A small underwater thruster hangs from this pin. One end sits in the boat's hull; the other is pinched between two flat spring-steel ears and forms the pivot about which the thruster is tilted by hand.

All distances are from the axis of the clamp screw:

- The screw is M4 and passes through both ears and the pin.
- The closed ears stand 3.6 mm apart. They are flat from 6.2 mm on the hull's side to 4.2 mm on the other.
- The thruster's round body begins at 6.5 mm on the side away from the hull.
- The hull's socket is a plain 3.5 mm hole. Its mouth is at 7.7 mm and it takes 3 mm of the pin.
- Thrust of 6 N, either way, acts 22 mm away on the thruster's side, square to both pin and screw.
- It lives in fresh water.
- 50,000 are needed a year.

The moment is greatest at the socket's mouth: 6 N × 29.7 mm = 178 N mm. A 3.5 mm round shank sees 42 MPa there, so the socket's size is also strong enough, and I choose 304 stainless for the water.

Turning this from bar would waste most of the metal. I head a 7.6 mm ball on a 3.5 mm shank, trim it to two flats 3.6 mm apart and drill it 4.2 mm for the screw. The flats are 6.7 mm across, which gives the ears a friction face with a mean radius of about 2.8 mm. The ball's edge stays 2.7 mm clear of the thruster's body at any tilt, because it is round about the screw.

The shank ends 10.7 mm from the screw, at the bottom of the socket, with a 0.7 mm radius that helps it in.

CAD program (FreeCAD, mm):

```python
"""Mounting pin."""

import FreeCAD as App
import Part
from FreeCAD import Vector

SCREW_AT = 22
SCREW_HOLE_D = 4.2
PIN_D, PIN_TOP, PIN_END_R = 3.5, 32.7, 0.7  # for a 3.5 socket in the hull, in which the boat's builder clamps or bonds it
EYE_D, EYE_T = 7.6, 3.6


def make_pin():
    """Origin in the eye: a headed ball, trimmed to two flats and drilled."""
    top = PIN_TOP - SCREW_AT
    pin = Part.makeCylinder(PIN_D / 2, top)
    end = max(pin.Edges, key=lambda e: e.CenterOfMass.z)
    pin = pin.makeFillet(PIN_END_R, [end])
    ball = Part.makeSphere(EYE_D / 2, Vector(0, 0, 0), Vector(0, 1, 0))
    flats = Part.makeBox(2 * EYE_D, EYE_T, 2 * EYE_D, Vector(-EYE_D, -EYE_T / 2, -EYE_D))
    hole = Part.makeCylinder(SCREW_HOLE_D / 2, 2 * EYE_T, Vector(0, -EYE_T, 0), Vector(0, 1, 0))
    return ball.common(flats).fuse(pin).cut(hole).removeSplitter()


result = make_pin()
Part.show(result)
```
